Needed: 300 a year of a block that hangs one end of a gel insert on its tank and helps to house a plug terminal. Measure outboard from the end plate's outer face, down from its top edge, and sideways from the plug's axis.

- The end plate is clear acrylic, 76 mm wide; the block is bonded to its outer face.
- The plug's axis is vertical and lies in that face. Nut: 9.1 over corners, underside 5.5 down. Stud: 3.5, ending 10.7 down.
- A sleeved lead, 1.2 mm, starts beside the nut, 3.7 sideways and 2.15 outboard, and must come out below.
- Tank rim: 15.5 down, from 4 to 14 outboard; the insert may shift 1.5 either way. A rib on it, 13 wide and 6 high, starts 8 outboard.
- Loads: 27 N down; 30 N outward on the plug, 25.5 above the top edge.
- Splashes of dilute buffer.

Solvent cement gives the strongest bond to an acrylic plate when both sides are acrylic, so the block is milled from 12 mm cast sheet, with the cast face on the seam.

The body is 30 x 15.5 x 6 mm. Its half of the 9.5 mm well leaves 1.25 mm outside, and its underside meets the rim. The body alone would overlap the rim by 2 mm, or 0.5 after a shift. Two lugs therefore reach 5 mm further. They are 7.5 wide and 15 apart, so they straddle the rib with 1 mm on each side. If one pair takes 27 N at the lugs' ends, each sees 13.5 x 5 / (7.5 x 8²/6) = 0.8 MPa.

If the seam alone takes the sideways push, it sees about 1.2 MPa at its top.

The well and a 3.6 mm pilot hole for the stud are drilled after bonding, across both pieces. A 1.6 mm hole beside the nut leads the wire straight down. If the hole's lower mouth were plain, the rim could nip it there: after a 1.5 mm shift outward the rim starts 2.5 outboard, while the sleeve reaches 2.15 + 0.6 = 2.75, or 2.55 with the hole's slack taken up. The mouth therefore has a 90° countersink, 3.2 mm wide, so that the lead can give way towards the plate. The sleeve needs 0.05 mm more room on that side and gets 0.8, and 2.15 - 1.6 = 0.55 mm of the block is left at the seam.

CAD program (CadQuery, mm):

```python
"""Anode block, with a hole that takes its lead down.

Origin on the plug's axis at the end plate's top edge; Y up, Z outboard.
"""

from math import cos, radians, sin
import cadquery as cq

SHEET = 6
BLOCK_W, BLOCK_H = 30, 15.5
LUG_W, LUG_H, LUG_L = 7.5, 8, 5
WELL_D, WELL_DEPTH = 9.5, 5.5
PILOT_D, PILOT_DEPTH = 3.6, 13.5  # centres the stud
LEAD_HOLE, LEAD_MOUTH = 1.6, 3.2
SLEEVE_R, SLEEVE_ANGLE = 4.3, 30  # about the plug's axis: the anode lead's hole lies beside a flat of the nut
SLEEVE_X, SLEEVE_OUT = SLEEVE_R * cos(radians(SLEEVE_ANGLE)), SLEEVE_R * sin(radians(SLEEVE_ANGLE))


def plug_seat():
    """Well and pilot hole, drilled on the seam once the block is cemented to its plate."""
    well = cq.Workplane("XZ").circle(WELL_D / 2).extrude(WELL_DEPTH)
    pilot = cq.Workplane("XZ").circle(PILOT_D / 2).extrude(PILOT_DEPTH)
    return well.union(pilot)


def make_cathode_block():
    block = cq.Workplane("XY", origin=(0, -BLOCK_H, 0)).box(
        BLOCK_W, BLOCK_H, SHEET, centered=(True, False, False)
    )
    lugs = (
        cq.Workplane("XY", origin=(0, -BLOCK_H, SHEET))
        .rarray(BLOCK_W - LUG_W, 1, 2, 1)
        .box(LUG_W, LUG_H, LUG_L, centered=(True, False, False))
    )
    return block.union(lugs).cut(plug_seat())


lead_hole = (
    cq.Workplane("XZ")
    .center(SLEEVE_X, SLEEVE_OUT)
    .circle(LEAD_HOLE / 2)
    .extrude(BLOCK_H)
)

# 90 degree countersink: lets the lead give way when the tank's rim comes close
lead_mouth = cq.Solid.makeCone(
    LEAD_MOUTH / 2,
    0,
    LEAD_MOUTH / 2,
    cq.Vector(SLEEVE_X, -BLOCK_H, SLEEVE_OUT),
    cq.Vector(0, 1, 0),
)

result = make_cathode_block().cut(lead_hole).cut(lead_mouth)
```
